Design the load-bearing part inside a serving robot's upper trays, which carry 10 kg each. It lies between two uprights 428 mm apart, whose spacing varies by a few millimetres, and a slip-on rubber mat brings the whole tray to 500 mm long and 428 mm wide. A bracket on each upright holds it by two M4 screws, 32 mm in from the upright and 42.8 mm apart. Because the uprights lean, the brackets' middle is 50.3 mm aft of the tray's middle at one height and 93.0 mm at the other, and one part must suit both. Each bracket is 64 mm long. All 10 kg may stand on the front edge. Two go into each robot, so 6,000 a year.

At the upper height the front edge hangs 311 mm ahead of the brackets, so stiffness decides. A flat sheet of 2.5 mm aluminium would sag about 25 mm under 98 N there. Side flanges folded up to 11.9 mm above the surface raise the second moment from about 550 to 4,200 mm⁴, and the sag drops to about 4 mm. The stress is 30.5 N m over 326 mm³, or 94 MPa, which 5052-H32 stands.

The side flanges also make a rail for the dishes. The end flanges fold down 10 mm, so the mat has an edge to hook over and the front stays low. All four stop short of the rounded corners, so each is one straight bend.

The plate is 424 × 496 mm, which leaves 2 mm to each upright. Its six slots, three a side at 42.8 mm pitch, serve both heights, because the middle one is shared. Each is 7.5 mm long across the tray and takes up the uprights' scatter. Laser and brake need no tool of their own; powder coating finishes it.

The part in CadQuery (millimetres):

```python
"""Upper pan."""

import math
import cadquery as cq

SIDES = (1, -1)
CLEAR = {3: 3.4, 3.5: 3.9, 4: 4.5, 5: 5.5, 6: 6.6, 8: 8.2}  # clearance holes by screw size
LEAN = 7.5
FRAME = cq.Location((0, -44, 267), (1, 0, 0), -LEAN)
DEPTH = 102
MID = DEPTH / 2
NARROW = 198
WIDE = 214
MIRROR_W = 403  # the uprights are alike above and below this
TRAYS = [(299, 4, 480, 397), (551, -8, 500, 428), (800, -18, 500, 428)]
PAN_T, MAT_T, TRAY_R, RAIL_END = 2.5, 2, 62, 62
TONGUE_DROP = 17
SHELF_REACH = 32
PAN_SLOT = (7.5, CLEAR[4])
RAIL_H = 14
HEM_H = 10


def point(place, *at):
    return (place * cq.Location(at)).toTuple()[0]


def face_at(w):
    """The upright's inner face at a height."""
    return WIDE if abs(w - MIRROR_W) < 250 else NARROW


def on_upright(z):
    """The point of the uprights' middle line at a height above the floor."""
    rise = (z - point(FRAME, 0, MID, 0)[2]) / math.cos(math.radians(LEAN))
    return point(FRAME, 0, MID, rise)[1], rise


SUPPORT_W_AT = [on_upright(z - PAN_T - TONGUE_DROP)[1] for z, *_ in TRAYS]
SUPPORT_Y = [on_upright(z - PAN_T - TONGUE_DROP)[0] for z, *_ in TRAYS]
SHELF_PITCH = (SUPPORT_Y[2] - TRAYS[2][1]) - (SUPPORT_Y[1] - TRAYS[1][1])


def tray_screws(tier):
    return [(s * (face_at(SUPPORT_W_AT[tier]) - SHELF_REACH), SUPPORT_Y[tier] - TRAYS[tier][1] + e * SHELF_PITCH / 2) for s in SIDES for e in (-1, 1)]


def pan_slots(tier):
    """Both upper tiers share one pan and mat, and each uses two of its three slots a side."""
    return tray_screws(tier) + tray_screws(2)[1::2] * (tier > 0)


def block(size_x, size_y, bottom, top, bends, radius):
    """A centred block between two heights, with the selected edges rounded."""
    return (
        cq.Workplane("XY", origin=(0, 0, bottom))
        .box(size_x, size_y, top - bottom, centered=(True, True, False))
        .edges(bends)
        .fillet(radius)
    )


tier = 1

*_, length, width = TRAYS[tier]
x, y, r = width / 2 - MAT_T - 0.1, length / 2 - MAT_T - 0.1, 2 * PAN_T
side_length = 2 * (length / 2 - RAIL_END - 3)
end_length = 2 * (width / 2 - TRAY_R - 3)
rail_top = RAIL_H - MAT_T - 0.1

sides = block(2 * x, side_length, -PAN_T, rail_top, "|Y and <Z", r).cut(
    block(2 * (x - PAN_T), side_length, 0, rail_top, "|Y and <Z", r - PAN_T)
)
ends = block(end_length, 2 * y, -HEM_H, 0, "|X and >Z", r).cut(
    block(end_length, 2 * (y - PAN_T), -HEM_H, -PAN_T, "|X and >Z", r - PAN_T)
)
slots = cq.Workplane("XY").pushPoints(pan_slots(tier)).slot2D(*PAN_SLOT).extrude(-PAN_T)

pan = (
    block(2 * (x - r), 2 * (y - r), -PAN_T, 0, "|Z", TRAY_R - 6)
    .union(sides)
    .union(ends)
    .cut(slots)
)

result = pan
```
